In a small overhead-valve engine this part follows a cam and pushes a pushrod. Distances are from the camshaft's axis, along the tappet.

- The cam's base circle has a radius of 10 mm, its lift is 4 mm and its width 6 mm. Contact moves up to 7.1 mm off the tappet's axis.
- It slides in an 8 mm reamed hole in aluminium, which runs from 33.5 to 48 mm.
- The pushrod is 4 mm thick. Its lower end rests at 49 mm with the valve shut, and must not slip sideways.
- A second tappet runs beside it, 22 mm away between axes.
- Cam force up to about 150 N, at 2,600 camshaft rpm, in splashed hot oil.
- It is inserted from the camshaft's side, before the shaft.
- Two per engine, 100,000 a year.

The foot takes sliding contact, so the surface must be very hard and the core tough. I use 16MnCr5, cold-headed to a mushroom, case-hardened to 60 HRC and ground on foot and stem. Heading suits a round part with one wide end and wastes little steel.

The foot is 16 mm across. Its edge bevel is only 0.2 mm, which leaves it flat to a radius of 7.8 mm. The middle of the contact reaches 7.1 mm, but the cam is 6 mm wide and centred on the foot, so the contact's corners reach √(7.1² + 3²) = 7.7 mm. With a bevel of 0.4 mm the flat would be 0.1 mm too small in radius, and the cam's edges would run onto the bevel. Two feet side by side leave 6 mm between them. A cone joins foot to stem, so there is no sharp step.

The stem measures 7.96 mm, 0.04 mm free in the hole. Off-centre force gives 150 × 7.1 = 1.07 N m, about 21 MPa in the stem.

The total length is 42 mm, with a cup 3 mm deep. That puts the pushrod's seat at 10 + 39 = 49 mm. The cup tapers from 4.4 to 4.2 mm, which holds the 4 mm rod without pinching it. At full lift the foot's underside is still 15 mm from the guide.

The model, in CadQuery:

```python
"""Tappet. The foot's face is at z = 0, 10 mm from the camshaft's axis with the valve shut; the stem points to +z."""

import cadquery as cq

PLAY = 0.04
TAPPET_D = 8
TAPPET_L = 42
CUP = 3

stem = (TAPPET_D - PLAY) / 2
profile = [
    (0, 0),
    (7.8, 0),  # the corners of the cam's contact reach 7.7
    (8, 0.2),
    (8, 2.4),
    (stem + 1, 3),
    (stem, 4),
    (stem, TAPPET_L),
    (2.2, TAPPET_L),
    (2.1, TAPPET_L - CUP),
    (0, TAPPET_L - CUP),
]

result = cq.Workplane("XZ").polyline(profile).close().revolve(360, (0, 0, 0), (0, 1, 0))
```
